A linear actuator folds each track unit of our rescue drone. Its rear eye passes out through a window in the hull's side plate and is pinned just outside. You are designing the fitting that holds that pin.

Take the window's centre on the plate's outer face as datum.
- Window: 17 mm wide, 26 mm high. Four 3.6 mm holes surround it, 36 mm apart across and 26 mm up.
- Pin: 4 mm, horizontal, its axis 4.5 mm outside the plate. Its retaining clips suit a grip of 22 mm.
- Eye: 7.8 mm thick, 10 mm across. The actuator runs inwards through the window and rises from it at 10 to 29 degrees as it works.
- Load: 150 N along the actuator, both ways. Pushing tries to lift the fitting off the plate.

It works in dust and is never greased. We need 40 a year.

150 N is modest, so sintered PA12 will do, with the pin hole reamed through both lugs at once to keep it in line.

The block is 22 mm wide to suit the pin and 34 mm high, so it bridges the window and rests on the plate all round it. An 8.2 mm slot leaves the eye 0.2 mm a side and makes two lugs of 6.9 mm. Each takes 75 N, which presses on the pin hole with 75 / (4 x 6.9) = 2.7 MPa. The slot is 24 mm high, so the actuator can swing through it.

Round the pin the lugs rise as an 11 mm barrel, which leaves 3.5 mm of wall outside the hole.

Pushing loads the screws, at about 38 N each. They sit in two 3 mm thick ears, 7 mm wide, that run across the block's foot to the four holes.

The model, in FreeCAD:

```python
"""Actuator anchor. Lies on the outside of a side plate, with z outward and the pin along x."""

import FreeCAD as App
import Part
from FreeCAD import Vector

HULL_W = 91
OUTER = HULL_W / 2
EYE_WINDOW = (17, 26)
M3_CLEAR = 3.4
PIN_HOLE = 4
LEAD_IN = 0.4
FORK_W = 22
FORK_R = 5.5
ANCHOR_X = 50
ANCHOR_H = 34
ANCHOR_T = 5
ANCHOR_HOLES, ANCHOR_EAR = (36, 26), 3
REAR_EYE = 7.8
EYE_PLAY = 0.4


def slot(y, length, width, thick):
    """A flat slot along x, length between its end centres."""
    x, r = length / 2, width / 2
    a, b = Vector(-x, y - r, 0), Vector(x, y - r, 0)
    c, d = Vector(x, y + r, 0), Vector(-x, y + r, 0)
    wire = Part.Wire([
        Part.LineSegment(a, b).toShape(),
        Part.Arc(b, Vector(x + r, y, 0), c).toShape(),
        Part.LineSegment(c, d).toShape(),
        Part.Arc(d, Vector(-x - r, y, 0), a).toShape(),
    ])
    return Part.Face(wire).extrude(Vector(0, 0, thick))


def pin_hole(point, way, d, deep):
    """A bore with a lead-in at each end."""
    hole = Part.makeCylinder(d / 2, deep, point, way)
    near = Part.makeCone(d / 2 + LEAD_IN, d / 2, LEAD_IN, point, way)
    far = Part.makeCone(d / 2 + LEAD_IN, d / 2, LEAD_IN, point + way * deep, way * -1)
    return hole.multiFuse([near, far])


height = ANCHOR_X - OUTER

ears = [slot(y, ANCHOR_HOLES[0], 7, ANCHOR_EAR) for y in (-ANCHOR_HOLES[1] / 2, ANCHOR_HOLES[1] / 2)]

plate = Part.makeBox(FORK_W, ANCHOR_H, ANCHOR_T, Vector(-FORK_W / 2, -ANCHOR_H / 2, 0))
corners = [e for e in plate.Edges if e.BoundBox.ZLength > ANCHOR_T / 2]
plate = plate.makeFillet(2, corners)

fork = Part.makeCylinder(FORK_R, FORK_W)
fork.Placement = App.Placement(Vector(-FORK_W / 2, 0, height), App.Rotation(Vector(0, 1, 0), 90))
fork = fork.cut(Part.makeBox(2 * FORK_W, ANCHOR_H, 10, Vector(-FORK_W, -ANCHOR_H / 2, -10)))

anchor = plate.multiFuse(ears + [fork]).removeSplitter()

eye_w, eye_h = REAR_EYE + EYE_PLAY, EYE_WINDOW[1] - 2
anchor = anchor.cut(Part.makeBox(eye_w, eye_h, 30, Vector(-eye_w / 2, -eye_h / 2, -15)))
anchor = anchor.cut(pin_hole(Vector(-FORK_W / 2, 0, height), Vector(1, 0, 0), PIN_HOLE, FORK_W))
for x in (-ANCHOR_HOLES[0] / 2, ANCHOR_HOLES[0] / 2):
    for y in (-ANCHOR_HOLES[1] / 2, ANCHOR_HOLES[1] / 2):
        anchor = anchor.cut(Part.makeCylinder(M3_CLEAR / 2, ANCHOR_EAR + 2, Vector(x, y, -1)))

result = anchor.removeSplitter()
Part.show(result)
```
